- Guides the rod of a sprayer's air pump and latches it down. Datum z = 0: where the rod's lugs rest.
- Rod: 28 mm, slides 190 mm. Two opposite lugs, 5.5 wide and 10 high, reach 26 mm from the axis and latch by a 60° turn.
- Piston stops against this part at z = −47.
- Pump head: 61 mm collar, top at z = −3, above a flange at z = −14.6. Two notches, 7 wide and 3.4 deep. Square to them, two spring tabs, 16 × 1.9, outer faces 29.4 mm from the axis, top at z = 8. Each has a window 7.6 wide, from z = −5.5 to 0.1.
- Room: 82 mm across, and the handle comes down to z = 18.8. Only its two cheeks beside the rod go on down to z = 0; they turn with it and reach 17.2 mm from the axis.
- Loads: 367 N upward on latched lugs, 8 N m of twist.
- Lugs lifted by air pressure must not turn free.
- Turned on past the 60° that free the lugs, the handle must unscrew the pump from its tank.
- Outside air must reach the piston.
- Yearly need: 100,000.

A PP injection moulding combines guide, latch and lid. The guide tube runs down to z = −47, where it also stops the piston. Its bore is 28.6 mm at the lower end and widens upward with the draft.

Two hooks take the lugs. Their roofs stand at 11.5 mm, so a lug can rise 1.5 mm under pressure. A ridge at 10.4 mm then blocks its way out until the user pushes the handle down. Fences on the plate keep the lugs from seating anywhere but at their entry. Turned on past the 60°, the lugs push on two posts, each backed by a fence, and so unscrew the pump. The hook pockets are open through the plate, which lets in the pump's air and lets mould steel form the roofs.

Barbs 7 mm wide catch the head's tabs by 1.7 mm, and bear 367 / (2 × 7 × 1.7) = 15 MPa. They run down 8 mm into a skirt 14 mm deep, which stiffens the rim against that pull. Two keys, 6.6 mm wide, pass the twist to the head.

The part in FreeCAD (millimetres):

```python
"""Pump cap."""

import FreeCAD as App
import Part
from FreeCAD import Vector
from math import cos, degrees, radians, sin, sqrt, tan

PLAY, DRAFT, WALL = 0.3, 0.6, 2.5  # running play, least draft, usual moulded wall
SLOPE = tan(radians(DRAFT))
NECK_THREAD = (57, 61, 6, 2, 15, 2)
ROD_D = 28
CAP_T, SKIRT_H, GUIDE_L, KEY_W, KEY_H = 3, 14, 47, 7, 3.2
TAB_Y = 29.4
TAB_W = 16
TAB_CATCH = 1.7
CAP_BARB_W = 7
CAP_BARB_H = 8
TAB_SLOT = 4.1
LUG_R, LUG_W, LUG_H, LUG_LIFT, UNLATCH = 26, 5.5, 10, 1.5, 60
HOOK_IN = 18
HOOK_REACH = 7
POST_T = 5
FENCE_R = 23
ORIGIN, Z_AXIS = Vector(0, 0, 0), Vector(0, 0, 1)


def at(angle, x, y=0):
    """The point (x, y) turned about the axis by an angle in degrees."""
    a = radians(angle)
    return (x * cos(a) - y * sin(a), x * sin(a) + y * cos(a))


def polygon(points):
    """The flat face within a closed run of points."""
    return Part.Face(Part.makePolygon(points + [points[0]]))


def drafted_block(x, y, width, length, height, taper):
    """A block on the cap's underside plane, up or down by height, that narrows by taper degrees a side."""
    h = abs(height)
    inset = h * tan(radians(taper))
    w, l = width / 2, length / 2
    block = Part.makeWedge(-w, 0, -l, inset - l, inset - w, w, h, l, l - inset, w - inset)
    block.rotate(ORIGIN, Vector(1, 0, 0), 90 if height > 0 else -90)
    block.translate(Vector(x, y, -CAP_T))
    return block


def hook_pocket():
    """The room under a latch hook, open through the cap as an air inlet; a ridge keeps the lifted lug in."""
    roof = LUG_H + LUG_LIFT
    sides = polygon([
        Vector(x, -20, z)
        for x, z in [(HOOK_IN - 0.4, -CAP_T), (LUG_R + 0.8, -CAP_T), (LUG_R + 0.6, roof), (HOOK_IN - 0.2, roof)]
    ]).extrude(Vector(0, 40, 0))
    room = polygon([
        Vector(HOOK_IN - 0.4, y, z)
        for y, z in [(-LUG_W / 2 - 0.1, -CAP_T), (HOOK_REACH + 0.2, -CAP_T), (HOOK_REACH - 0.3, roof), (HOOK_REACH - 1.5, LUG_H + 0.4),
                     (LUG_W / 2 + 1.5, LUG_H + 0.4), (LUG_W / 2 + 0.4, roof), (-LUG_W / 2 + 0.03, roof)]
    ]).extrude(Vector(LUG_R - HOOK_IN + 1.2, 0, 0))
    return room.common(sides)


# Keyed to the pump's head, it guides the rod and carries the latch hooks; z = 0 on its top
collar, guide, rim = NECK_THREAD[1] / 2, (ROD_D + 2 * PLAY) / 2, -SKIRT_H
skirt, roof = collar + 0.2, LUG_H + LUG_LIFT
cap = polygon([
    Vector(x, 0, z)
    for x, z in [(guide + 0.7, -GUIDE_L), (guide + 2.3, -GUIDE_L), (guide + 2.9, -CAP_T), (skirt, -CAP_T), (skirt + 0.2, rim), (skirt + CAP_T + 0.2, rim),
                 (skirt + CAP_T, -1), (skirt + CAP_T - 1, 0), (guide + GUIDE_L * SLOPE, 0), (guide, 1.5 - GUIDE_L)]
]).revolve(ORIGIN, Z_AXIS, 360)
for x in (collar - 1.2, 1.2 - collar):
    cap = cap.fuse(drafted_block(x, 0, 4, KEY_W - 0.4, -KEY_H, DRAFT))

# Slots for the head's tabs, with a barb in each that runs down into the skirt
slot_y = TAB_Y + 0.2 - TAB_SLOT / 2
for y in (slot_y, -slot_y):
    cap = cap.cut(drafted_block(0, y, TAB_W + 0.6, TAB_SLOT, CAP_T, 1))
barb = polygon([
    Vector(-CAP_BARB_W / 2, y, z)
    for y, z in [(TAB_Y - TAB_CATCH, 0), (TAB_Y - TAB_CATCH, -1.5), (skirt + 0.3, -CAP_BARB_H), (skirt + 0.3, 0)]
]).extrude(Vector(CAP_BARB_W, 0, 0))
cap = cap.fuse(barb).fuse(barb.mirror(ORIGIN, Vector(0, 1, 0)))

# Hooks and unscrewing posts. A fence backs each post, and keeps the lugs from seating anywhere but in their entry
fence_in = FENCE_R - WALL
post_y, post_back = LUG_W / 2, LUG_W / 2 + 3.5
hook_x, hook_end = HOOK_IN - 0.3, LUG_R + 4
hook_y, hook_back = HOOK_REACH - 0.3, -LUG_W / 2 - POST_T
fence_mid = (UNLATCH + 180) / 2
hook_top = roof + 3.5
hook_inset = hook_top * tan(radians(1))


def block_outline(angle, x_in, x_out, front, back, inset, z):
    """The outline of a post or hook at height z, from the fence's inner face round to its outer face."""
    dy = inset if front > back else -inset
    points = [(sqrt(fence_in**2 - back**2), back + dy), (x_in + inset, back + dy), (x_in + inset, front - dy),
              (x_out - inset, front - dy), (x_out - inset, back + dy), (sqrt(FENCE_R**2 - back**2), back + dy)]
    return [Vector(*at(angle, x, y), z) for x, y in points]


def conical_side(foot, tip, end, centre):
    """The face swept by the line foot-tip about a vertical axis until tip meets end, and its top edge."""
    hub = Vector(centre.x, centre.y, tip.z)
    u, v = tip - hub, end - hub
    side = Part.LineSegment(foot, tip).toShape().revolve(hub, u.cross(v), degrees(u.getAngle(v)))
    middle = hub + (u + v).normalize() * u.Length
    return side, Part.Arc(tip, middle, end).toShape()


post_size = (UNLATCH, HOOK_IN, LUG_R, post_y, post_back)
hook_size = (180, hook_x, hook_end, hook_y, hook_back)
post_foot, post_tip = block_outline(*post_size, 0, 0), block_outline(*post_size, hook_inset, hook_top)
hook_foot, hook_tip = block_outline(*hook_size, 0, 0), block_outline(*hook_size, hook_inset, hook_top)


def fence_side(i, r_foot, r_tip):
    """A curved side of the fence with a rounded corner at each end: its faces, foot edge and top edges."""
    a, b = post_foot[i], hook_foot[i]
    k = r_tip / r_foot
    a_tip, b_tip = Vector(a.x * k, a.y * k, hook_top), Vector(b.x * k, b.y * k, hook_top)
    parts = [
        conical_side(a, post_tip[i], a_tip, a),
        conical_side(a, a_tip, b_tip, ORIGIN),
        conical_side(b, b_tip, hook_tip[i], b),
    ]
    foot_edge = Part.Arc(a, Vector(*at(fence_mid, r_foot), 0), b).toShape()
    return [side for side, edge in parts], foot_edge, [edge for side, edge in parts]


outer_faces, outer_foot, outer_tip = fence_side(5, FENCE_R, FENCE_R - hook_inset)
inner_faces, inner_foot, inner_tip = fence_side(0, fence_in, fence_in + hook_inset)
faces = outer_faces + inner_faces

# Flat sides of the post and the hook
for foot, tip in ((post_foot, post_tip), (hook_foot, hook_tip)):
    for i in range(5):
        faces.append(polygon([foot[i], foot[i + 1], tip[i + 1], tip[i]]))

# Foot and top, each edge in turn round the outline
foot_edges = Part.makePolygon(post_foot).Edges + [outer_foot] + Part.makePolygon(hook_foot[::-1]).Edges + [inner_foot]
tip_edges = Part.makePolygon(post_tip).Edges + outer_tip + Part.makePolygon(hook_tip[::-1]).Edges + inner_tip[::-1]
for edges in (foot_edges, tip_edges):
    faces.append(Part.Face(Part.Wire(edges)))
hook = Part.Solid(Part.Shell(faces))
if hook.Volume < 0:
    hook.reverse()

pocket = hook_pocket()
for side in (0, 180):
    cap = cap.fuse(hook.rotated(ORIGIN, Z_AXIS, side))
for side in (0, 180):
    cap = cap.cut(pocket.rotated(ORIGIN, Z_AXIS, side))

result = cap.removeSplitter()
Part.show(result)
```
